- A soft air-driven finger curls because its belly can't lengthen. This part is what stops it.
- It lies flush in the flat belly of a cast rubber body. Measured from the finger's root face, the belly is 13.5 mm wide at 0 and 12 mm at 92 mm, the fingertip.
- The rubber body itself covers only 4 to 86.5 mm. Beyond it, caps at both ends have beds for this part, 0.5 mm deep.
- The mould must be able to hold it flat from outside the rubber.
- Pull along the finger: 13 N at 0.8 bar, with the finger held straight.
- It bends with the belly down to a radius of 18 mm, 20,000 times.
- Its long edges must stay inside the belly's side edges.
- Needed: 50 a year.

The strip has to be stiff in tension and limp in bending, and the rubber must grip it. An open polyester mesh does all three: liquid silicone soaks through it and cures round the yarns. The yarns run lengthwise to take the 13 N, about 1.1 N per millimetre of width.

The strip is 0.5 mm thick and 92 mm long. It therefore runs 4 mm past the body at the root and 5.5 mm at the tip. The mould pinches these bare ends, and later they lie in the caps' beds. The width tapers from 11.9 to 10.4 mm with the belly, which leaves roughly 0.8 mm of rubber outside each long edge.

A laser cuts it from the roll without a die and melts the cut yarns together, so the edges don't fray.

The model, in FreeCAD:

```python
"""Fabric. Polyester mesh, yarns lengthwise: the belly can bend but not stretch."""

import FreeCAD as App
import Part
from FreeCAD import Vector

LENGTH = 92
ROOT_END = (16.5, 2.3, 15.5, 18.6, 13.5)
TIP_END = (4.5, 0.5, 12.5, 13.2, 12)
FABRIC, FABRIC_MARGIN = 0.5, 0.8  # thickness, and the rubber that covers each cut edge


def fabric_width(s):
    root, tip = ROOT_END[-1], TIP_END[-1]
    return root + (tip - root) * s / LENGTH - 2 * FABRIC_MARGIN


points = [Vector(s, 0, side * fabric_width(s) / 2) for s, side in ((0, -1), (LENGTH, -1), (LENGTH, 1), (0, 1))]
profile = Part.Face(Part.makePolygon(points + points[:1]))
fabric = profile.extrude(Vector(0, FABRIC, 0))

result = fabric
Part.show(result)
```
